One spacer serves two places in a small drone: four hold the two frame plates 23 mm apart, and four hang the camera gimbal 23 mm under its support plate. At either end an M3 screw comes through a 3.4 mm hole in the plate and reaches 5 to 6 mm past its face. In a hard landing the gimbal pulls with 300 N, shared by its four spacers; the aircraft flies in light rain, and 1,200 spacers are needed a year.

Each hanging spacer sees 300 / 4 = 75 N of tension. With a 6 mm outside and an M3 thread inside, about 21 mm² of metal is left, so the stress is under 4 MPa. Size is set by the thread and by a fair seat on the plates, not by load.

I therefore take 6 mm aluminium 6061 bar and leave its outside as it comes. The lathe only faces, chamfers, drills and taps each end in a collet, which keeps 1,200 pieces a year quick. Length is 23 mm, the one dimension that matters, because it sets the plates' distance.

A 2.5 mm hole runs right through. Each end is threaded for 8 mm, so the longest screw stops 2 mm short of the thread's end and always clamps the plate. The edges have 0.3 mm chamfers. Black anodising protects the piece outdoors.

The part in CadQuery (millimetres):

```python
"""Post. Spacer tapped M3 at both ends, between the two frame plates and under the gimbal's support plate."""

import cadquery as cq

CLAMP_H = 11.5
POST_D = 6
POST_L = 2 * CLAMP_H
POST_THREAD = 8

post = (
    cq.Workplane("XY")
    .circle(POST_D / 2)
    .extrude(POST_L)
    .edges("%CIRCLE")
    .chamfer(0.3)
    .faces(">Z")
    .workplane()
    .hole(2.5)
    .faces("<Z")
    .workplane()
    .hole(3, POST_THREAD)
    .faces(">Z")
    .workplane()
    .hole(3, POST_THREAD)
)

result = post
```
